Two swinging propeller blades are to be driven by a 2 mm motor shaft through a hub in two halves; this is the lower half. Taking z = 0 at mid-height of the blade roots, the shaft ends at z −3.5 and has a knurl, 2.2 across, from z −6.3 to −3.9, above a motor bell at z −7.2. The blade eyes, 6.4 across and 2.4 thick, pivot 6.6 mm either side of the axis on 2.5 mm posts that reach down from the upper half to z −2.4, and that half meets this one at z = 0 under a 1.4 mm screw whose tip reaches z −3. Up to 10,000 rpm each blade pulls outward with 24 N, the shaft drives with 6 mN m, and folded blades must swing past; we need 400,000 a year.

The hub must grip a 2 mm shaft without a set screw, which would unbalance it. An ABS moulding pressed on the knurl does so: the bore is 1.97 mm, a light press on the shaft and 0.23 mm under the knurl's tips. A chamfer at the mouth starts it straight. How long the plastic keeps its grip must be tested.

The plate lies from z −1.3 to −2.5, which leaves the eyes 0.1 mm below. Its two 2.6 mm holes catch the ends of the posts, so each post is held on both sides of its blade.

Between the round ends the plate narrows to 5.6 mm, because the low trailing edge of a folded blade passes there. A central boss rises to z = 0 and sets the distance between the halves. Its 1.1 mm hole takes the screw above the shaft. The neck ends at z −6.9, 0.3 mm above the bell.

The part in build123d (millimetres):

```python
"""Hub base."""

import math
from build123d import *

WALL = 1.2
DRAFT = 1.0
LEAD_IN = 0.3
SMALL_PILOT = 1.1
MOTOR_Z = 3.7
SHAFT_TOP = 11.6
PROP_Z = 18.8
PIVOT_AT = 6.6
LOBE_D = 7.8
HUB_GAP = 2.6
PIVOT_BORE = 2.7
HUB_BOSS = 5.2
HUB_BASE_W = 5.6
NECK_D = 4.4
NECK_Z = -6.9
HUB_BORE = 1.97
CUT = Mode.SUBTRACT


def tan(angle):
    return math.tan(math.radians(angle))


def peg(d, z0, z1, draft=0):
    """A round peg, d across at z0; it narrows by the draft toward z1."""
    place, height = Plane((0, 0, z0), (1, 0, 0), (0, 0, math.copysign(1, z1 - z0))), abs(z1 - z0)
    return Solid.make_cone(d / 2, d / 2 - height * tan(draft), height, place) if draft else Solid.make_cylinder(d / 2, height, place)


gap, shaft_end = HUB_GAP / 2, MOTOR_Z + SHAFT_TOP - PROP_Z
with BuildPart() as hub:
    with BuildSketch(Plane.XY.offset(-gap)):
        Rectangle(2 * PIVOT_AT, HUB_BASE_W)  # the waist lets a folded blade's trailing edge pass
        with GridLocations(2 * PIVOT_AT, 0, 2, 1):
            Circle(LOBE_D / 2)
            Circle(PIVOT_BORE / 2 - 0.05, mode=CUT)
    extrude(amount=-WALL)
    add([peg(HUB_BOSS, 0, -gap, -DRAFT), peg(NECK_D, NECK_Z, -gap - WALL, -DRAFT)])
    add([peg(SMALL_PILOT, 0, shaft_end), peg(HUB_BORE, shaft_end, NECK_Z), peg(HUB_BORE + 2 * LEAD_IN, NECK_Z, NECK_Z + LEAD_IN, 45)], mode=CUT)

result = hub.part
```
